Landing leg for one rotor pod of a small quadcopter. It is pushed up into the finished pod by hand and must not drop out. Radii are from the rotor's axis, heights from the ground, in mm.

Interfaces:
- T-channel in the pod, z 35.7 to 62.6, narrowing upward. At its top the groove is 15.4 wide, between radii 10.3 and 11.5, and the neck is 13.4 wide.
- Ledge on the channel's back wall: 4.6 wide, top face z 65.2, reaching out to radius 14.5.
- Notch in the pod's outer wall: 13.3 wide, closed at z 68.5. It can take the upward load.

Needs:
- 10 N upward at the foot in a hard landing, and sideways knocks.
- Light, and open to the eye in its lower half.
- 240,000 a year, from a tool without slides if possible.

Pushing in from below suggests a slide with a snap at its top. Two 1 mm wings, 15.2 mm across, run in the channel's groove. A tongue 7.4 mm wide and 1 mm thick carries a 0.65 mm barb that drops over the ledge. It bends 0.55 mm over about 8 mm of length. Being curved about the rotor's axis, it has its back corners 0.82 mm from the neutral axis, where a flat strip would have 0.5: 3 x 0.82 x 0.55 / 8² = 2.1% strain, which ABS stands for a moment, as about 2.5% is allowed for a single short bend. The barb bears on the ledge about 0.9 mm from the tongue's middle, so a pull on the leg has little lever to open it.

Landing force doesn't reach the snap. The leg's top, at 68.2 mm, meets the notch 0.3 mm higher.

The leg is moulded in ABS from its flat back, and every pocket opens that way. A slot about 6.6 mm wide lightens it. The rails beside it stay solid from 16 to 47 mm, where a knock on the foot bends them; above and below they are cored.

The model, in CadQuery:

```python
"""Leg."""

import cadquery as cq

WALL = 1.0
DRAFT = 0.6
LEG_W, LEG_TOP_W, LEG_H, LEG_BACK, FOOT_R = 13.6, 13.1, 68.2, 10.4, 3.2
LEG_FACE = [(14, -1), (15.75, 19), (16.45, 40)]  # radius about the rotor, height
LEG_SLOT_W, LEG_SLOT_LOW, LEG_SLOT_HIGH = 6.8, 9.3, 32.2
TONGUE_W, TONGUE_ROOT, TONGUE_TOP, TONGUE_R, TONGUE_SLIT = 7.4, 57.3, 67.2, 15.6, 1.0
WING_W, WING_LOW, WING_HIGH = 15.2, 43, 62
RAIL_POCKETS = [(2.2, 16), (47, 56.3)]  # between them the rails are solid, to bear a knock on the foot
LEDGE_Z = 65.2
LEDGE_W = 4.6
BARB = 0.65
LEG_CORNER_R, TONGUE_NICK = 0.8, (3.4, 0.5)  # the nick at the tongue's root: width, depth
SIDE = "YZ"  # (y, z), with its normal along +x


def prism(u0, u1, v0, v1, h0, h1, draft=0.0):
    """An oblong extruded from h0 to h1 along x; with draft it narrows toward h1."""
    center = (h0, (u0 + u1) / 2, (v0 + v1) / 2)
    return cq.Workplane(SIDE, origin=center).rect(abs(u1 - u0), v1 - v0).extrude(h1 - h0, taper=draft)


def turned(points):
    """An outline of (radius, height) revolved about the z axis."""
    return cq.Workplane("XZ").polyline(points).close().revolve(360, (0, 0), (0, 1))


def leg_outline():
    half, top = LEG_W / 2, LEG_TOP_W / 2
    shoulder = LEG_FACE[2][1]
    points = [(half, 0), (half, shoulder), (top, LEG_H), (-top, LEG_H), (-half, shoulder), (-half, 0), (half, 0)]
    return (
        cq.Sketch()
        .polygon(points)
        .vertices("<Y")
        .fillet(FOOT_R)
        .reset()
        .vertices(">Y")
        .fillet(LEG_CORNER_R)
        .reset()
    )


def leg_face(inset=0.0):
    (r0, z0), (r1, z1), (r2, z2) = LEG_FACE
    return (
        cq.Workplane("XZ")
        .moveTo(0, z0)
        .lineTo(r0 - inset, z0)
        .threePointArc((r1 - inset, z1), (r2 - inset, z2))
        .lineTo(r2 - inset, LEG_H + 1)
        .lineTo(0, LEG_H + 1)
        .close()
        .revolve(360, (0, 0), (0, 1))
    )


def leg_scoop(inset=0.0):
    """What lies outside the leg's middle panel, which sinks toward both ends of the slot."""
    profile = [(14.2, 0), (13.8, LEG_SLOT_LOW + 1), (14.9, LEG_SLOT_HIGH - 1), (16.6, TONGUE_ROOT - 1.5)]
    return turned([(20, 0), *((r - inset, z) for r, z in profile), (20, TONGUE_ROOT - 1.5)])


half, slit = LEG_SLOT_W / 2, TONGUE_W / 2 + TONGUE_SLIT
leg = (
    cq.Workplane(SIDE, origin=(LEG_BACK, 0, 0))
    .placeSketch(leg_outline())
    .extrude(18 - LEG_BACK, taper=DRAFT)
    .intersect(leg_face())
)

# Hollow from behind: two pockets in each rail and one at each end of the slot
for way in (1, -1):
    for low, high in RAIL_POCKETS:
        pocket = prism(way * (half + WALL + 0.08), way * (LEG_W / 2 - WALL - 0.12), low, high, LEG_BACK, 18, DRAFT)
        leg = leg.cut(pocket.intersect(leg_face(WALL)))
for low, high in ((WALL, LEG_SLOT_LOW - WALL), (LEG_SLOT_HIGH + WALL, TONGUE_ROOT - WALL)):
    pocket = prism(-half, half, low, high, LEG_BACK, 18, DRAFT)
    leg = leg.cut(pocket.intersect(leg_face(WALL)).cut(leg_scoop(WALL)))
leg = leg.cut(prism(-half - 0.05, half + 0.05, 0.5, TONGUE_ROOT, 18, LEG_BACK, DRAFT).intersect(leg_scoop()))
leg = leg.cut(prism(-half + 0.05, half - 0.05, LEG_SLOT_LOW, LEG_SLOT_HIGH, LEG_BACK, 18, DRAFT))

# The tongue between the rails' tops, with the nick at its root; its barb juts from its back and snaps over the pod's ledge
leg = leg.cut(prism(-slit, slit, TONGUE_ROOT, LEG_H + 1, LEG_BACK, 18, DRAFT))
(width, depth), inner, low = TONGUE_NICK, TONGUE_R - WALL, LEDGE_Z + 0.05
blade = turned([(inner, TONGUE_ROOT - 0.9), (TONGUE_R, TONGUE_ROOT - 0.9), (TONGUE_R, TONGUE_TOP), (inner, TONGUE_TOP)])
leg = leg.union(blade.intersect(prism(-TONGUE_W / 2, TONGUE_W / 2, 0, LEG_H, 0, 18)))
leg = leg.cut(prism(-width / 2, width / 2, TONGUE_ROOT - depth, TONGUE_ROOT + depth, TONGUE_R, 18))
barb = turned(
    [(inner + 0.5, low), (inner - BARB, low), (inner - BARB, low + 0.5), (inner, TONGUE_TOP - 0.2), (inner + 0.5, TONGUE_TOP - 0.2)]
)
leg = leg.union(barb.intersect(prism(-LEDGE_W / 2, LEDGE_W / 2, 0, LEG_H, 0, 18)))

# Wings that run in the channel's grooves
for way in (1, -1):
    leg = leg.union(prism(way * (LEG_W / 2 - 0.7), way * WING_W / 2, WING_LOW, WING_HIGH, LEG_BACK, LEG_BACK + WALL))

result = leg
```
